- Sits behind an opening in a robot's front shell. It seats a 3 mm hatch flush, closes the opening against dust and holds a network socket.
- Datum: the robot's vertical centre axis and the floor. The shell is 3 mm thick. Its wall leans 29.5° off vertical and curves about a line 200 mm behind the axis, with 476 mm radius at its top, 251 mm up; there it turns level. Its foot, 187 mm up, meets a level deck that runs forward.
- Opening: 96 mm wide, from 262 to 312 mm ahead of the axis.
- The hatch is held by two M3 screws, square to the wall, 36 mm each side and 230 mm up; it comes off many times.
- Socket: on the centreline, 216 mm up, square to the wall. It has a 22 mm barrel, a 29 mm bezel 3 mm high and a 29 mm nut behind. It must stay under the hatch.
- One per robot, 300 a year.

Three jobs meet on one curved surface, so I make one printed piece of PA12; moulding it would need a costly tool for 300 a year.

The frame is a 3 mm skin that follows the inside of the shell and laps it by 8 mm all round. That lap is bonded. Inside the opening the same skin lies 3 mm below the outer face, which is where a 3 mm hatch needs its seat, and it shuts out dust.

The socket needs more depth than the hatch leaves. It stands in a well with its floor 9 mm below the outer face, so the bezel ends 3 mm under the hatch. The well is 32 mm wide, 1.5 mm clear of the bezel all round, with 3 mm walls and floor and a 22.3 mm hole.

Threads in nylon would wear, so each hatch screw gets a 4 mm pocket for a threaded insert. A 9 mm boss behind each gives it depth.

The part in CadQuery (millimetres):

```python
"""Hatch frame. Bonded under the shell: it seats the hatch, shuts the opening and holds the service socket in a well"""

import cadquery as cq
from math import asin, cos, radians, sin, sqrt, tan

CLEAR = {3: 3.4, 4: 4.5, 5: 5.5, 6: 6.6, 8: 9}
DECK_Z = 187
TOP_Z = 251
WALL = 3
EDGE_R = 7
STEP_CENTRE_Y, STEP_R, STEP_LEAN = 200, 476, 29.5
NOSE_R = 600  # reaches past the frame's front edge
TRIM_R = 10  # corners that the router bit leaves in the shell's opening
HATCH_W, HATCH_Y = 96, (-312, -262)
HATCH_SCREW_AT = (36, 230)
HATCH_LAP = 8
SERVICE_Z = 216
SERVICE_WELL = 9
BARREL_HOLE = 22.3


def step_radius(z):
    return STEP_R + (TOP_Z - z) * tan(radians(STEP_LEAN))


def on_step(x, z):
    """A place on the shell's sloping wall."""
    r, lean = step_radius(z), radians(STEP_LEAN)
    turn = asin(x / r)
    return cq.Plane(
        origin=(x, STEP_CENTRE_Y - sqrt(r**2 - x**2), z),
        xDir=(cos(turn), sin(turn), 0),
        normal=(cos(lean) * sin(turn), -cos(lean) * cos(turn), sin(lean)),
    )


HATCH_SCREWS = [on_step(s * HATCH_SCREW_AT[0], HATCH_SCREW_AT[1]) for s in (-1, 1)]
SERVICE = cq.Workplane(on_step(0, SERVICE_Z)).workplane(offset=-SERVICE_WELL).plane


def disc(d, z0, z1, face):
    return cq.Workplane(face).workplane(offset=z0).circle(d / 2).extrude(z1 - z0)


def skin(depth=0):
    """The body within the covers, around the hatch: a low nose, and a high back behind a conical step."""
    deck, top = DECK_Z - depth, TOP_Z - depth
    inset = depth / cos(radians(STEP_LEAN))
    return (
        cq.Workplane("XZ", origin=(0, STEP_CENTRE_Y, 0))
        .polyline([
            (0, 0),
            (NOSE_R, 0),
            (NOSE_R, deck),
            (step_radius(deck) - inset, deck),
            (step_radius(top) - inset, top),
            (0, top),
        ])
        .close()
        .revolve(360, (0, 0), (0, 1))
        .faces(">Z")
        .edges("%CIRCLE")
        .fillet(EDGE_R - depth)
    )


part = (
    cq.Workplane("XY", origin=(0, sum(HATCH_Y) / 2, DECK_Z - 10))
    .rect(HATCH_W + 2 * HATCH_LAP, HATCH_Y[1] - HATCH_Y[0] + 2 * HATCH_LAP)
    .extrude(TOP_Z - DECK_Z + 10)
    .edges("|Z")
    .fillet(TRIM_R + HATCH_LAP)
    .intersect(skin(WALL))
    .cut(skin(2 * WALL))
)
for face in HATCH_SCREWS:
    part = (
        part.union(disc(9, -WALL - 7, -WALL - 1, face))
        .cut(disc(4, -WALL - 4, 0, face))
        .cut(disc(CLEAR[3], -WALL - 7, 0, face))
    )
part = (
    part.union(disc(38, -WALL, SERVICE_WELL - WALL - 1, SERVICE))
    .cut(disc(32, 0, SERVICE_WELL, SERVICE))
    .cut(disc(BARREL_HOLE, -WALL, 0, SERVICE))
)

result = part
```
